The owner of a floor-cleaning robot sees this panel first: it closes the top and frames the start button. It lies in a round recess 236.4 mm across and 2.2 mm deep. Measured from the recess's centre, with the front at -y, an 18 mm button stands at (0, -72), flush with the top and pressed in by 0.3 mm; a buzzer sounds through a 10 mm hole at (19, -72); and a 30.4 mm opening at (0, 28) leaves a motor's live tags 2.4 mm below the recess's floor. A hand may press anywhere with 50 N, and 100,000 are needed a year.

The panel has to look clean, stay flush and keep a hand off the motor. It is moulded in ABS, 236 mm across and 2.1 mm thick, so it fills the recess with 0.2 mm to spare all round. Its underside is flat, for the tape that holds it. The tape is 0.1 mm thick, and with the panel it makes up the recess's 2.2 mm, so the panel lies flush; a panel as thick as the recess is deep would stand 0.1 mm proud of the top.

Over the motor's opening it acts as a plate on a 15.2 mm radius. 50 N in the middle bends it by about 0.3 mm, well short of the tags, which are 2.5 mm below it with the tape in place.

The button's hole is 18.6 mm wide at the bottom and flares to 26 mm at the top, so a fingertip can press a button that stands flush. Seven 2 mm holes let the buzzer out; they fit in a 9.2 mm circle, inside the 10 mm hole below. The outer edge is rounded by 0.8 mm, and a groove 0.4 mm deep runs round near the rim.

The model, in build123d:

```python
"""Top panel."""

import math
from build123d import *

PANEL_D = 236
PANEL_T = 2.1  # the recess is 2.2 deep, and the tape takes 0.1
BOARD_X = -10
BOARD_Y = -72
KEY_X = 10
SOUNDER_X = 29
BUTTON_D = 18
ADD, CUT = Mode.ADD, Mode.SUBTRACT
SECTION = Plane.XZ  # revolved sections are drawn as radius and height


def polar(r, angle):
    return r * math.cos(math.radians(angle)), r * math.sin(math.radians(angle))


def discs(d, *centres):
    with BuildSketch() as sketch:
        with Locations(*(centres or [(0, 0)])):
            Circle(d / 2)
    return sketch.sketch


def shape(*corners):
    """A polygon; a third number rounds that corner."""
    with BuildSketch() as sketch:
        with BuildLine():
            Polyline(*[c[:2] for c in corners], close=True)
        make_face()
        for x, y, r in (c for c in corners if len(c) > 2 and c[2]):
            fillet(sketch.vertices().sort_by_distance((x, y, 0))[0], r)
    return sketch.sketch


def prism(outline, z0, z1, draft=0, on=Plane.XY):
    """The outline extruded from z0 to z1, narrowing by the draft on its way; it isn't yet part of the piece."""
    neutral = Plane((0, 0, z0), z_dir=(0, 0, z1 - z0))
    solids = [Solid.extrude(Pos(Z=z0) * face, (0, 0, z1 - z0)) for face in outline.faces()]
    if draft:
        solids = [s.draft([f for f in s.faces() if abs(f.normal_at().Z) < 0.5], neutral, draft) for s in solids]
    return on.location * Part(solids)


def pocket(outline, z0, z1, draft=0, on=Plane.XY):
    add(prism(outline, z0, z1, draft, on), mode=CUT)


def turned(section, mode=ADD):
    """A section of radius and height, revolved about z."""
    add(revolve((SECTION * section).faces(), Axis.Z, mode=Mode.PRIVATE), mode=mode)


with BuildPart() as part:
    turned(shape((0, 0), (PANEL_D / 2, 0), (PANEL_D / 2, PANEL_T, 0.8), (PANEL_D / 2 - 14, PANEL_T), (PANEL_D / 2 - 14.5, PANEL_T - 0.4),
                 (PANEL_D / 2 - 15.5, PANEL_T - 0.4), (PANEL_D / 2 - 16, PANEL_T), (0, PANEL_T)))
    with Locations((BOARD_X + KEY_X, BOARD_Y)):
        turned(shape((0, 0), (BUTTON_D / 2 + 0.3, 0), (BUTTON_D / 2 + 0.3, 0.8), (BUTTON_D / 2 + 4, PANEL_T), (0, PANEL_T)), CUT)
    with Locations((BOARD_X + SOUNDER_X, BOARD_Y)):  # sound holes
        pocket(discs(2, (0, 0), *[polar(3.6, angle) for angle in range(0, 360, 60)]), 0, PANEL_T)

result = part.part
```
